I need the piston that opens our vacuum isolation valve with 0.5 MPa of shop air from below. A spring above it shuts the valve, and the room round the spring is vented.

Datum: the flat face under the piston, valve shut. The piston must start 1 mm above it, so that air gets underneath. The anodised cylinder is 63 mm in bore up to 30 mm, where it steps in to 42 mm; that step has to end the lift at 16 mm. The spring, 40 mm outside and 30 mm inside, stands on the piston at 14 mm. It pushes with 300 N when shut and 700 N at full lift.

The stem comes up through the middle, 11.96 mm in diameter, to a shoulder at 11 mm. An M8 thread continues 19 mm further. A bush below guides the stem. Use O-rings of 58 x 3 mm for the bore and 12 x 2 mm for the stem. We make 60 valves a year.

Air on 3004 mm², the bore less the stem, lifts with 1.5 kN. That is 800 N more than the spring at full lift, so one piston of this bore is enough.

The rim is 13 mm thick. With its underside at 1 mm its top stands at 14 mm, and it meets the cylinder's step after exactly 16 mm. It is 62.8 mm across, 0.1 mm clear all round, since the stem does the guiding. A 58 mm groove squeezes the outer O-ring by 17%.

The stem enters a 12 mm socket, 10 mm deep. A groove in its wall holds the second O-ring, without which air would escape along the stem into the vented side. The centre is 16 mm thick, which leaves a 6 mm floor between the stem's shoulder and its lock nut. Even the full 1.5 kN shears that floor at only 7 MPa, so 6061 aluminium will do. The same raised centre, 29 mm across, keeps the spring in place.

All of it is round, so it is turned, with rim, socket and both grooves cut in one chucking.

The part in FreeCAD (millimetres):

```python
"""Valve piston. Its underside is at z = 0, which is 1 mm above the flat face under it when the valve is shut."""

import FreeCAD as App
import Part
from FreeCAD import Vector

LEAD_IN = 0.5  # at the mouth of a seat
STEM_D = 12
STEM_GROOVE_D = 15.3
STEM_GROOVE_W = 2.65
CYLINDER_BORE = 63
PISTON_RING = 58
PISTON_GROOVE_W = 4
GROOVE_LAND = 3.5  # under each radial seal
PISTON_PLAY = 0.2
PISTON_T = 13
PISTON_H = 16
PISTON_SOCKET = 10
PISTON_HOLE = 8.2
SPRING_D = 40
SPRING_WIRE = 5
SPRING_PLAY = 1


def boss(d, z0, z1):
    return Part.makeCylinder(d / 2, z1 - z0, Vector(0, 0, z0))


def turned(points):
    """A profile of (radius, z) revolved about z."""
    corners = [Vector(r, 0, z) for r, z in points]
    face = Part.Face(Part.makePolygon(corners + corners[:1]))
    return face.revolve(Vector(0, 0, 0), Vector(0, 0, 1), 360)


spring_boss = boss(SPRING_D - 2 * SPRING_WIRE - SPRING_PLAY, 0, PISTON_H)  # centres the spring

# A plug for the cylinder's bore, with the grooves for one O-ring in the bore and one on the stem
rim, low = (CYLINDER_BORE - PISTON_PLAY) / 2, GROOVE_LAND
plug = turned([(0, 0), (rim, 0), (rim, low), (PISTON_RING / 2, low),
               (PISTON_RING / 2, low + PISTON_GROOVE_W), (rim, low + PISTON_GROOVE_W),
               (rim, PISTON_T - LEAD_IN), (rim - LEAD_IN, PISTON_T), (0, PISTON_T)])
stem_groove = boss(STEM_GROOVE_D, low, low + STEM_GROOVE_W)

socket = boss(STEM_D, 0, PISTON_SOCKET)  # H7
lead_in = Part.makeCone(STEM_D / 2 + LEAD_IN, STEM_D / 2, LEAD_IN)
hole = boss(PISTON_HOLE, 0, PISTON_H)

piston = plug.fuse(spring_boss).removeSplitter()
for tool in (stem_groove, socket, lead_in, hole):
    piston = piston.cut(tool)

result = piston.removeSplitter()
Part.show(result)
```
